Each machine has two welded steel tanks, one for diesel and one for hydraulic oil, and each has a hand opening on top for cleaning. Design the lid for that opening.

The opening is 140 mm across, in a welded ring of 200 mm outside diameter. The ring has eight M6 threads on a 170 mm circle. A flat rubber gasket, 200 x 140 x 2 mm, lies between and should be squeezed to 1.7 mm all the way round; reckon with 1 MPa on it. The tanks are vented, so there is no pressure to speak of, but fuel and oil slop against the lid on slopes. Quantity: 200 a year.

The lid has to press the gasket evenly between bolts that stand 65 mm apart. At 1 MPa on a 30 mm wide gasket the load is 30 N/mm. A 2 mm sheet would bow by 30 x 65⁴ / (384 E I) = 0.33 mm, more than the whole 0.3 mm of squeeze, and would weep halfway between bolts. At 5 mm the bow is 0.02 mm.

So it is a plain 200 mm disc of 5 mm S235, as wide as the ring, with eight 6.6 mm holes on the 170 mm circle. Mild steel stands fuel and oil and takes paint outside.

The disc is laser cut and needs no machining, because the gasket makes up for the cut plate's flatness. It has no handle: once the bolts are out, it lifts off by its edge. Left sharp from the laser, that edge could cut the hand that lifts it, so both rims are broken by 0.3 mm before the disc is painted.

CAD program (CadQuery, mm):

```python
"""Tank cover."""

import cadquery as cq

CLEAN_OUT_PCD = 170
CLEAN_OUT_D = 200
CLEAN_OUT_BOLTS = 8
WEB_T = 5
EDGE_BREAK = 0.3  # the chamfer on cut edges that a hand meets
CLEAR = {3: 3.4, 5: 5.5, 6: 6.6, 8: 9, 10: 11, 12: 13.5, 16: 17.5}

t = WEB_T
bolt = CLEAR[6]

result = (
    cq.Workplane("XY")
    .circle(CLEAN_OUT_D / 2)
    .extrude(t)
    .edges("%CIRCLE")
    .chamfer(EDGE_BREAK)  # both rims: the cover is lifted by its edge
    .faces(">Z")
    .workplane(origin=(0, 0, t))
    .polarArray(CLEAN_OUT_PCD / 2, 0, 360, CLEAN_OUT_BOLTS)
    .hole(bolt)
)
```
